Design the rim on which a rubber track turns at the front of a tracked carrier. The track's inner face bends round it at a radius of 103 mm. Two rows of guide horns, 18 mm apart and 14 mm high, run one on each side of the rim and keep the track on.

The rim sits on a hub with a 61.7 mm pilot and a 100 mm flange, which has six M8 threads on an 80 mm circle. Radial load is up to 6 kN at 60 rpm. Grit gets between track and rim all the time, so this is a wear part that a depot must be able to swap. We use 240 a year, plus spares.

Grit decides the material: a flat ring of 450 HB wear plate. A plain disc can be laser-cut to its final outline, so no hard rim has to be turned.

The outside diameter is 206 mm, to match the track's bend. The plate is 15 mm thick, which leaves 1.5 mm to the horns on each side. That is enough to run freely and still guide the track.

A 62 mm bore locates it on the pilot with 0.3 mm of play, so a rusty ring still comes off. Six 9 mm holes on the 80 mm circle are drilled for the M8 screws.

Six 30 mm windows at a radius of 72 mm take out 0.5 kg. They clear the hub's flange by 7 mm and leave 16 mm of rim outside them to carry the track.

The part in build123d (millimetres):

```python
"""Idler ring."""

import math
from build123d import *

TRACK_IN_R = 103
IDLER_HUB_D = 62
SPROCKET_T, SPROCKET_TIP_R, TOOTH_FOOT, TOOTH_TIP = 15, 117, 18, 9
SPROCKET_PCD, SPROCKET_SCREWS, SPROCKET_WINDOW, SPROCKET_WINDOW_R = 80, 6, 30, 72


def sin(degrees):
    return math.sin(math.radians(degrees))


def cos(degrees):
    return math.cos(math.radians(degrees))


def circle_of(count, d, start=0):
    return [(d / 2 * cos(start + 360 * k / count), d / 2 * sin(start + 360 * k / count)) for k in range(count)]


SPROCKET_HOLES = circle_of(SPROCKET_SCREWS, SPROCKET_PCD, 30)
bore = IDLER_HUB_D
teeth = 0

with BuildPart() as part:
    with BuildSketch():
        Circle(TRACK_IN_R)
        if teeth:
            with PolarLocations(0, teeth):
                foot = TRACK_IN_R - 2
                Polygon((foot, -TOOTH_FOOT / 2), (SPROCKET_TIP_R, -TOOTH_TIP / 2), (SPROCKET_TIP_R, TOOTH_TIP / 2), (foot, TOOTH_FOOT / 2), align=None)
        Circle(bore / 2, mode=Mode.SUBTRACT)
        with PolarLocations(SPROCKET_WINDOW_R, SPROCKET_SCREWS):
            Circle(SPROCKET_WINDOW / 2, mode=Mode.SUBTRACT)
        with Locations(*SPROCKET_HOLES):
            Circle(9 / 2, mode=Mode.SUBTRACT)
    extrude(amount=SPROCKET_T)

result = part.part
```
